Two plates of a pipetting head must stay parallel at a fixed distance while a third slides between them. Four posts do both jobs, one near each corner.

- The fixed plates are aluminium, with facing sides 42.775 mm apart. Each has a flat-bottomed seat for the post, 9.44 mm wide and 3 mm deep.
- An M5 screw runs through each post and clamps the plates with about 5 kN.
- Pressing on tips adds 768 N over the four posts.
- The sliding plate has 9.5 mm bores and moves 30 mm, many times an hour.
- Moist air; no oil may drip on samples.
- Yearly need: 1,200.

The post is a spacer and a guide in one, so its length and its surface matter most. It is sawn from 304 stainless tube of 9.525 mm, which does not rust when it runs dry, and ground to 9.42 mm. That leaves 0.02 mm in the seats and 0.08 mm in the sliding plate.

The length is 48.775 mm: the 42.775 mm gap plus two seats of 3 mm. The ends bear on the seats' floors, so four posts of equal length keep the plates parallel, and the seats keep them in line. A saw leaves lengths 0.1 mm or more apart, so the posts are sawn a little long, and the four of a head are then ground together at both ends, to within 0.02 mm of each other.

The bore is 5.5 mm and clears the M5 screw. The remaining ring has 45.9 mm² and carries 5,000 + 192 N, about 113 MPa. That is little more than half of what 304 stands before it yields.

CAD program (CadQuery, mm):

```python
"""Head post."""

import cadquery as cq

CLEARANCE = {3: 3.4, 4: 4.5, 5: 5.5, 6: 6.6, 8: 9}

PLATE = 12.7
BLOCK_Z = 26
BLOCK_T = 25.4
SEAL_T = 9.525
SEAL_Z = BLOCK_Z + BLOCK_T
RAM_Z = 66.5
RAM_STROKE = 24.5
TOP_Z = RAM_Z + PLATE + RAM_STROKE
HEAD_POST = (9.42, 2)
POST_SEAT = 3
HEAD_TOP = TOP_Z + PLATE
HEAD_TIES = 5

POST_ENDS = (SEAL_Z + SEAL_T - POST_SEAT - HEAD_TOP, POST_SEAT - PLATE)  # heights from under the M5 screws' heads, on top of the upper fixed plate; each end stands in a bored seat

post = (
    cq.Workplane("XY", origin=(0, 0, POST_ENDS[0]))
    .circle(HEAD_POST[0] / 2)
    .circle(CLEARANCE[HEAD_TIES] / 2)
    .extrude(POST_ENDS[1] - POST_ENDS[0])
)

result = post
```
